The rear half of a toy animal's head closes by hand against the face, at a total push below 50 N, and carries both ears. Take x from the middle plane, y rearward from the seam, z up from the floor. The face's rim is 93 mm wide, from z 43 to 125. It has slit six-sided sockets, 2.6 mm across flats and 4 deep, at x and z of 14.5 and 119.3, 33 and 106, 37.6 and 64.5, on both sides. The drive case ends at y 25; from it a tongue 14 mm wide and 3 thick, centred at z 72, reaches y 30, with a groove 0.75 mm deep in its underside. Leaning on the head pulls up there with 14 N. A crest's tab, 10 mm wide and 1.6 thick, ends at y 5.5 with its underside at z 117. The animal's back passes under the head, 48 mm wide and up to z 65, and must stay clear of it. The ears sit at x 22.5, z 122.8, and take 20 N rearward at 28 mm. 100,000 a year.

Three things meet in this shell: the seam, the tongue and the ears. I mould it in ABS with a 1.5 mm wall, drawn rearward.

Six round pegs, 2.68 mm across, enter the face's sockets and bite slightly into their flats. The slits let the sockets spring, so I expect about 5 N a peg, 30 N in all. That leaves room for the hook within 50 N.

A sleeve reaches forward from the back wall over the tongue and stops 0.4 mm short of the case. Two slits, 13 mm deep, free part of its floor as a hook, 6 mm wide, that snaps up into the tongue's groove.

Each ear gets a square peg that leans with it, split into a post and a barbed finger. The post bears the load: 20 x 28 / (4.4 x 5² / 6) = 31 MPa, which ABS takes with a modest margin. The finger is left free to spring.

Rails under the crown trap the crest's tab as the head closes. Two shallow slots under the seam let it be pried open.

CAD program (FreeCAD, mm):

```python
"""Head back. Here y = 0 lies 4 mm behind the seam, so each y is 4 less than in the brief."""

import math
import FreeCAD as App
import Part
from FreeCAD import Vector

WALL, THIN, RIB = 1.6, 1.5, 1.1
GAP = 0.15  # between pieces that stand still
PEG_D = 2.6
PEG_LONG = 4
CRUSH = 0.075
PRONG = 1.1
BARB = 0.5
RELEASE = 0.3
HEAD_SEAM = -4
SKULL = [(HEAD_SEAM, -46.5, 46.5, 42.8, 124.7, 80, 2.3, 2.2), (-2, -46.4, 46.4, 44.4, 124.6, 80, 2.3, 2.2), (1.5, -46.2, 46.2, 49, 124.2, 80, 2.45, 2.2),
         (6, -45.8, 45.8, 52.5, 123.1, 80, 2.65, 2.15), (15, -43.7, 43.7, 54.5, 119.5, 80, 2.75, 2.05),
         (25, -38, 38, 57, 113, 80, 2.6, 2), (34, -28.5, 28.5, 62, 104, 80, 2.3, 2), (40, -15, 15, 71, 93.5, 81, 2, 2), (42, -2.5, 2.5, 79.5, 84.5, 82, 2, 2)]
HEAD_HOOK_WIDE, SLEEVE_SLIT = 6, 13  # width of the hook for the drive case, and depth of the slits that free it
HEAD_PEGS = [(14.5, 119.3), (33, 106), (37.6, 64.5)]  # (x, z) on each side
PRY_SLOT = (28, 5, 0.8)  # x, width and depth of two slots under the seam, by which the head is opened; one takes the face's gate scar
NAPE = [(-8, -23.6, 23.6, 12, 64.6, 39, 2.7, 2.7), (50, -27, 27, 11, 68, 39, 2.7, 2.7)]  # over the back
CREST_TOE = (5, -8, 1.5, 117)
EAR_AT = (22.5, HEAD_SEAM, 122.8)
EAR_LEAN = 18
EAR_BACK = 18
MOUND = (15, 8.6, 3.4)
EAR_PEG, EAR_PEG_BACK, EAR_CATCH = (6.6, 5, 8), 0.7, 6
BOX_Y = (-16.8, 21)
TENON, TENON_Z = (7, 5, 3), 72  # half width, length, thickness of the two tongues that carry the head
SLEEVE_GAP, TENON_GROOVE = 0.4, (2, 0.75)  # how far the head's sleeves stop short of the box; the catch beyond that, and its depth
FLAT = App.Placement()
LENGTHWISE = App.Placement(Vector(0, 0, 0), App.Rotation(Vector(-1, 0, 0), Vector(0, 0, 1), Vector(0, 1, 0)))
CROSSWISE = App.Placement(Vector(0, 0, 0), App.Rotation(Vector(0, 1, 0), Vector(0, 0, 1), Vector(1, 0, 0)))
UPRIGHT = App.Placement(Vector(0, 0, 0), App.Rotation(Vector(1, 0, 0), Vector(0, 0, 1), Vector(0, -1, 0)))


def tan(degrees):
    return math.tan(math.radians(degrees))


def polar(radius, degrees, centre=(0, 0)):
    return centre[0] + radius * math.cos(math.radians(degrees)), centre[1] + radius * math.sin(math.radians(degrees))


def bearing(a, b):
    return math.degrees(math.atan2(b[1] - a[1], b[0] - a[0]))


def placed(shape, plane, up=0.0):
    """A copy of a shape drawn in XY, raised by this much and laid on a plane."""
    return shape.translated(Vector(0, 0, up)).transformed(plane.toMatrix())


EAR_ROOT = App.Placement(Vector(*EAR_AT), App.Rotation(Vector(0, 1, 0), EAR_LEAN))
EAR_STEM = (EAR_ROOT * App.Placement(Vector(0, 0, 0), App.Rotation(Vector(1, 0, 0), -EAR_BACK))
            * App.Placement(Vector(0, EAR_PEG[1] / 2 - EAR_PEG_BACK, 0), App.Rotation()))


def running(steps):
    """The running total of steps, from 0."""
    run = [0.0]
    for step in steps:
        run.append(run[-1] + step)
    return run


def passed(run, s):
    """How many of these rising values are no more than s."""
    return sum(1 for r in run if r <= s)


def smooth(rows, count=240):
    """Many rows at even steps, on curves that pass through the given ones and never overshoot them."""
    steps = [math.hypot(b[0] - a[0], max(abs(v - u) for u, v in zip(a[1:5], b[1:5]))) for a, b in zip(rows, rows[1:])]
    rates = [[(v - u) / h for u, v in zip(a, b)] for a, b, h in zip(rows, rows[1:], steps)]
    slopes = [rates[0], *([2 * p * q / (p + q) if p * q > 0 else 0 for p, q in zip(a, b)] for a, b in zip(rates, rates[1:])), rates[-1]]
    run, out = running(steps), []
    for i in range(count + 1):
        s = run[-1] * i / count
        k = min(passed(run, s), len(steps)) - 1
        t, h = (s - run[k]) / steps[k], steps[k]
        out.append([(1 + 2 * t) * (1 - t) ** 2 * a + t * (1 - t) ** 2 * h * p + t * t * (3 - 2 * t) * b + t * t * (t - 1) * h * q
                    for a, b, p, q in zip(rows[k], rows[k + 1], slopes[k], slopes[k + 1])])
    return out


def inset(fine, at, wall):
    """The row at this place, moved in by one wall."""
    k = max(1, min(passed([r[0] for r in fine], at), len(fine) - 1))
    t = max(0, min(1, (at - fine[k - 1][0]) / (fine[k][0] - fine[k - 1][0])))
    row = [at, *(a + (b - a) * t for a, b in zip(fine[k - 1][1:], fine[k][1:]))]
    near = [(list(r), math.sqrt(wall ** 2 - (r[0] - at) ** 2)) for r in (*fine, row) if abs(r[0] - at) <= wall]
    for i in (1, 3):
        row[i:i + 2] = max(r[i] + d for r, d in near), min(r[i + 1] - d for r, d in near)
    row[5] = max(row[3] + 0.25 * (row[4] - row[3]), min(row[5], row[4] - 0.25 * (row[4] - row[3])))
    return row


def half_round(row, side, count):
    """Points at even steps on one side of a section, from its low end to its high end."""
    at, one, other, low, high, mid, below, above = row
    wide, fine = other if side > 0 else one, []
    for k in range(201):
        turn = math.pi * (k / 200 - 0.5)
        reach, power = (mid - low, below) if turn < 0 else (high - mid, above)
        out = abs(math.cos(turn)) ** (2 / power) if 0 < k < 200 else 0
        fine.append(Vector(wide * out, mid + math.copysign(abs(math.sin(turn)) ** (2 / power), turn) * reach, at))
    run = running([(b - a).Length for a, b in zip(fine, fine[1:])])
    points = [fine[0]]
    for k in range(1, count):
        s = run[-1] * k / count
        i = passed(run, s) - 1
        points.append(fine[i] + (fine[i + 1] - fine[i]) * ((s - run[i]) / (run[i + 1] - run[i])))
    return points + [fine[-1]]


def section(row, count=12):
    """A full oval."""
    sides = [half_round(row, side, count) for side in (1, -1)]
    curve = Part.BSplineCurve()
    curve.interpolate(Points=sides[0] + sides[1][-2:0:-1], PeriodicFlag=True, Parameters=[float(k) for k in range(2 * count + 1)])
    return Part.Wire([curve.toShape()])


def skin(rows, plane, wall=0.0, shut=(1, 1), count=20):
    """A smooth solid through rows. With a wall: the room inside it, which ends one wall short of each shut end."""
    fine, (start, end) = smooth(rows), (rows[0][0], rows[-1][0])
    first, last = start + wall * shut[0], end - wall * shut[1]
    places = [first + (r[0] - start) * (last - first) / (end - start) for r in smooth(rows, count)]
    return Part.makeLoft([placed(section(inset(fine, at, wall)), plane) for at in places], True, False, False, 8)


def outline(corners, grow=0.0):
    """A polygon of corners (a, b) or (a, b, radius), grown all round."""
    points = [Vector(c[0], c[1], 0) for c in corners]
    hand = math.copysign(1, sum(a.cross(b).z for a, b in zip(points, points[1:] + points[:1])))
    bends = []
    for k, corner in enumerate(corners):
        a, b = (points[k] - points[k - 1]).normalize(), (points[(k + 1) % len(points)] - points[k]).normalize()
        tip = points[k] + (a + b).cross(Vector(0, 0, hand)) * (grow / (1 + a.dot(b)))
        radius = max(corner[2] + grow * math.copysign(1, a.cross(b).z * hand), 0.2) if len(corner) > 2 else 0
        half = a.getAngle(b) / 2
        bends.append((tip - a * (radius * math.tan(half)), tip + (b - a).normalize() * (radius / math.cos(half) - radius), tip + b * (radius * math.tan(half)), radius))
    edges = []
    for bend, after in zip(bends, bends[1:] + bends[:1]):
        if bend[3]:
            edges.append(Part.Arc(*bend[:3]).toShape())
        edges.append(Part.LineSegment(bend[2], after[0]).toShape())
    return Part.Wire(edges)


def rect(a, b):
    return [(a[0], b[0]), (a[1], b[0]), (a[1], b[1]), (a[0], b[1])]


def span(middle, size):
    return middle - size / 2, middle + size / 2


def prism(corners, plane, start, end, draft=0.0, grow=0.0):
    """An outline, true at start, that narrows by the draft on its way to end."""
    ends = ((start, grow), (end, grow - tan(draft) * abs(end - start)))
    return Part.makeLoft([placed(outline(corners, size), plane, at) for at, size in ends], True, True)


def bar(xs, ys, zs, along="x", draft=0.0):
    """A block. Along one axis its sizes run from root to tip: it is true at the tip, and thicker toward the root."""
    plane, a, b, (root, tip) = {"x": (CROSSWISE, ys, zs, xs), "y": (LENGTHWISE, [-x for x in xs], zs, ys), "z": (FLAT, xs, ys, zs)}[along]
    return prism(rect(sorted(a), sorted(b)), plane, tip, root, -draft)


def peg(root, tip, d, lead=0.4):
    """A straight peg with a chamfered tip."""
    root, way = Vector(*root), Vector(*tip) - Vector(*root)
    long = way.Length
    way.normalize()
    shank = Part.makeCylinder(d / 2, long - lead, root, way)
    return shank.fuse(Part.makeCone(d / 2, d / 2 - lead * 0.7, lead, root + way * (long - lead), way))


def hull(a, radius_a, b, radius_b):
    """The outline round two circles."""
    way, open_by = bearing(a, b), math.degrees(math.acos((radius_a - radius_b) / math.dist(a, b)))
    ends = [[Vector(*polar(r, way + turn, c), 0) for turn in turns] for c, r, turns in ((a, radius_a, (open_by, 180, -open_by)), (b, radius_b, (-open_by, 0, open_by)))]
    return Part.Wire([Part.Arc(*ends[0]).toShape(), Part.LineSegment(ends[0][2], ends[1][0]).toShape(),
                      Part.Arc(*ends[1]).toShape(), Part.LineSegment(ends[1][2], ends[0][0]).toShape()])


def hook_blade(wide, catch, way, face, other):
    """The way of the steel that forms a hook's catch: along y from the barb, clear of the hook's face and leaning 3 degrees on its other sides."""
    long, up = 26, math.copysign(1, other - face)
    ends = [(catch, wide, face, other), (catch + way * long, wide + 2 * long * tan(3), face - up * long * tan(0.6), other + up * long * tan(3))]
    return Part.makeLoft([placed(outline(rect(span(0, w), sorted(zs))), LENGTHWISE, y) for y, w, *zs in ends], True, True)


def flip(shape):
    return shape.mirror(Vector(0, 0, 0), Vector(1, 0, 0))


def pair(*shapes):
    return [s for shape in shapes for s in (shape, flip(shape))]


def ear_mounds(side):
    """The halves of the two mounds under the ears, before (-1) or behind (1) the seam."""
    foot, top, high = MOUND
    mound = placed(Part.makeCone(foot / 2 + 1, top / 2, high + 1), EAR_ROOT, -high - 1)
    return pair(mound.common(bar((0, 60), (HEAD_SEAM, HEAD_SEAM + side * 20), (100, 140))))


SLEEVE_FLOOR = TENON_Z - TENON[2] / 2 - 0.15


def head_sleeve(root, mouth):
    """A sleeve that takes one tongue of the drive case. Two slits make a hook of its floor, whose barb lies in the tongue's groove."""
    wide, _, thick = TENON
    way, (catch, high) = math.copysign(1, root - mouth), TENON_GROOVE
    sleeve = bar((-wide - RIB - 0.4, wide + RIB + 0.4), (root, mouth), span(TENON_Z, thick + 2 * RIB + 0.8), "y", 0.6)
    room = bar((-wide + 0.1, wide - 0.1), (mouth, root), span(TENON_Z, thick - 0.2), "y", 0.6)
    side = [(0, -0.5), (0, 0), (catch - 2 * RELEASE, high), (catch - RELEASE, high), (catch + 0.1, 0), (catch + 0.1, -0.5)]
    barb = prism([(mouth + way * s, SLEEVE_FLOOR + z) for s, z in side], CROSSWISE, 0.1 - HEAD_HOOK_WIDE / 2, HEAD_HOOK_WIDE / 2 - 0.1)
    slit = bar(span(HEAD_HOOK_WIDE / 2 + 0.6, 1), (mouth - way, mouth + way * SLEEVE_SLIT), (SLEEVE_FLOOR - 3, SLEEVE_FLOOR + 1), "y", 0.6)
    return sleeve.cut(room).fuse(barb).removeSplitter().cut(pair(slit))


def sleeve_blade(way):
    mouth = BOX_Y[way > 0] + way * SLEEVE_GAP
    return hook_blade(HEAD_HOOK_WIDE + 0.2, mouth + way * (TENON_GROOVE[0] + 0.1), way, SLEEVE_FLOOR - 0.02, SLEEVE_FLOOR + 1.1)


def head_bosses(way, d):
    """Bosses at the seam, each tied to the wall by a web."""
    bosses = []
    for x, z in HEAD_PEGS:
        turn = bearing((0, SKULL[0][5]), (x, z))
        out = polar(5, turn, (x, z))
        wires = [placed(hull((-x, z), r, (-out[0], out[1]), r - d / 2 + 0.8), LENGTHWISE, HEAD_SEAM + way * deep) for deep, r in ((0, d / 2), (34, d / 2 + 0.35))]
        bosses.append(Part.makeLoft(wires, True, True))
    return bosses


def skull_skin(wall=0.0):
    return skin(SKULL, LENGTHWISE, wall, shut=(0, 1), count=30)


def nape():
    return skin(NAPE, LENGTHWISE, count=1)


def ear_peg():
    """A square post, and beside it a barbed finger."""
    wide, thick, high = EAR_PEG
    out, finger = wide / 2, wide / 2 - PRONG - 0.1
    face = [(-out - 0.1, -2), (out + 0.1, -2), (out, EAR_CATCH), (out + BARB, EAR_CATCH + RELEASE), (out + BARB, EAR_CATCH + 2 * RELEASE), (out - 0.2, high), (finger, high),
            (finger, 0.3, 0.4), (finger - 1, 0.3, 0.4), (finger - 1, high), (0.5 - out, high), (-out, high - 0.6)]
    post = placed(prism(face, UPRIGHT, 1, -9, 0.6, 0.02), EAR_ROOT)
    return post.common(placed(bar((-9, 9), span(EAR_PEG_BACK, thick), (-5, high + 2.2), "z", 0.55), EAR_STEM))


def pry_slots():
    x, wide, deep = PRY_SLOT
    return pair(bar(span(x, wide), (HEAD_SEAM - 1, HEAD_SEAM + deep), (44, 54), "y", 5))


wide, _, back, under = CREST_TOE
head = skull_skin().fuse(ear_mounds(1))
head = head.fuse(pair(ear_peg().common(bar((0, 60), (HEAD_SEAM, 20), (100, 140))))).removeSplitter()
rail = bar(span(wide - 1.5, THIN), (30, back - 3.5), (under - 3.2, 130), "y", 0.6)  # holds the crest
rail = rail.cut(bar((0, 20), (HEAD_SEAM, back + GAP), (under - 0.05, under + WALL + 0.05), "y", 0.6))
room = skull_skin(THIN).cut([head_sleeve(44, BOX_Y[1] + SLEEVE_GAP), *pair(rail, *head_bosses(1, PEG_D + 0.7))])
head = head.cut(room)
head = head.cut([nape(), sleeve_blade(1), *pry_slots()])
head = head.fuse(pair(*(peg((x, HEAD_SEAM + 0.5, z), (x, HEAD_SEAM - PEG_LONG + 0.3, z), PEG_D + CRUSH) for x, z in HEAD_PEGS)))

result = head
Part.show(result)
```
